A welded frame carries the covers of a wafer grinder. This is its rear corner post, used on the left and the right. Datum: the frame's outer rear corner at floor level; x inward, y forward, z up.
- It stands from z 61.5, 1.5 mm above the covers' lower edge, to the roof rail's underside at z 1758.5.
- Cross members, 40 mm deep, meet its inner face at y 0 to 40, z 61.5 to 101.5 and 758 to 858.
- The side sill and waist rail, 40 mm wide, butt against its front and are cut to suit.
- Side covers: M6 screws from outside at y 43, z 781 and 940.
- Cable tie: M6 from inside at y 20, z 1400, on the right only.
- A rear door of under 10 kg stands on a pivot welded to the rear face at z 862.
- Load: a quarter of about 800 kg, estimated.
- Indoors, sometimes damp.
- 240 a year.

The side covers' screws decide the section. They sit 43 mm from the rear corner, so a 40 mm square tube would miss them. I use 40 x 80 mm tube with its long side running front to back.

The wall is 3 mm, which gives M6 three full threads, so covers and cable tie screw straight into the post. Strength is no issue: a quarter of 800 kg is 1960 N, and over a section of 666 mm² that is about 3 MPa.

All three holes go through both side walls. The same post then serves left and right, and no second drilling pattern is needed. On the inner wall the hole at z 781 touches the front edge of the cross member at y 40, and a weld there would run into it, so leave this edge unwelded from z 771 to 791.

It is S235 tube, sawn to 1697 mm, drilled, tapped, welded into the frame and painted with it. The top is a plain square cut, because the roof rail lies across it.

CAD program (build123d, mm):

```python
"""Rear upright. The origin is at floor level, in the middle of the tube's 40 mm width and 20 mm in front of its rear face.
y runs to the rear, against the brief's y; z is the same."""

from build123d import *

DEPTH = 2800
HEIGHT = 1800
SKIRT = 60  # lower edge of the covers
WAIST = 860  # the seam all round
SHEET = 1.5
GAP = 4  # between two covers
UPPER = (WAIST + GAP / 2, HEIGHT - SHEET)
POST_D = 85
SEAMS = (POST_D, 610, 1125, 1635, 2135, DEPTH + GAP / 2)  # upright seams along each side
COVER_T = 25
CUP_IN = 68  # screw cups, from each end of a cover
CUP_Z = 781
CUP_UPPER_Z = 940
TUBE = 40
TUBE_WALL = 3  # tapped for covers and fittings: three pitches of M6
TUBE_R = 5
REAR_Y = DEPTH - COVER_T - TUBE / 2
SILL_Z = (SKIRT + SHEET, SKIRT + SHEET + 80)
TOP_Z = (UPPER[1] - TUBE, UPPER[1])
STUD_TIE_Z = (1400, 1000)
ADD, CUT = Mode.ADD, Mode.SUBTRACT
DOWN = (0, 0, -1)
LEFT = (-1, 0, 0)
ON_BASE = (Align.CENTER, Align.CENTER, Align.MIN)


def span(size, middle=0):
    return (middle - size / 2, middle + size / 2)


def length(limits):
    return abs(limits[1] - limits[0])


def grid(xs, ys, zs):
    """Every point of the given rows; a single number is one row."""
    xs, ys, zs = (v if isinstance(v, (tuple, list)) else (v,) for v in (xs, ys, zs))
    return [(x, y, z) for x in xs for y in ys for z in zs]


def facing(at, way):
    return Location(Plane(origin=at, z_dir=way))


def slab(corners, limits, r=0, plane=Plane.XY, mode=ADD):
    """An outline with corners of radius r, extruded between two levels of a plane."""
    with BuildSketch(plane.offset(min(limits))) as outline:
        Polygon(*corners, align=None)
        if r:
            fillet(outline.vertices(), r)
    extrude(outline.sketch, length(limits), dir=plane.z_dir, mode=mode)


def plate(xs, ys, limits, r, plane=Plane.XY, mode=ADD):
    slab(box_corners(xs, ys), limits, r, plane, mode)


def drill(d, depth, places, along=DOWN, mode=CUT):
    with Locations(*[facing(p, along) for p in places]):
        Cylinder(d / 2, depth, align=ON_BASE, mode=mode)


def box_corners(us, vs):
    return [(us[0], vs[0]), (us[1], vs[0]), (us[1], vs[1]), (us[0], vs[1])]


def tube(us, vs, limits, plane=Plane.XY, wall=TUBE_WALL):
    plate(us, vs, limits, TUBE_R - TUBE_WALL + wall, plane)
    plate((us[0] + wall, us[1] - wall), (vs[0] + wall, vs[1] - wall), limits, TUBE_R - TUBE_WALL, plane, CUT)


def bay(first, last=None):
    """The length of a side cover between two seams."""
    return (SEAMS[first] + GAP / 2, SEAMS[last or first + 1] - GAP / 2)


def inset(limits, by):
    return (limits[0] + by, limits[1] - by)


LOWER_BAYS = (bay(0, 2), bay(2, 4), bay(4))
CUP_Y = [y for ys in LOWER_BAYS for y in inset(ys, CUP_IN)]

with BuildPart() as part:
    tube(span(TUBE), (-1.5 * TUBE, TUBE / 2), (SILL_Z[0], TOP_Z[0]))
    drill(6, TUBE, grid(TUBE / 2, CUP_Y[-1] - REAR_Y, (CUP_Z, CUP_UPPER_Z)) + [(TUBE / 2, 0, STUD_TIE_Z[0])], LEFT)

result = part.part
```
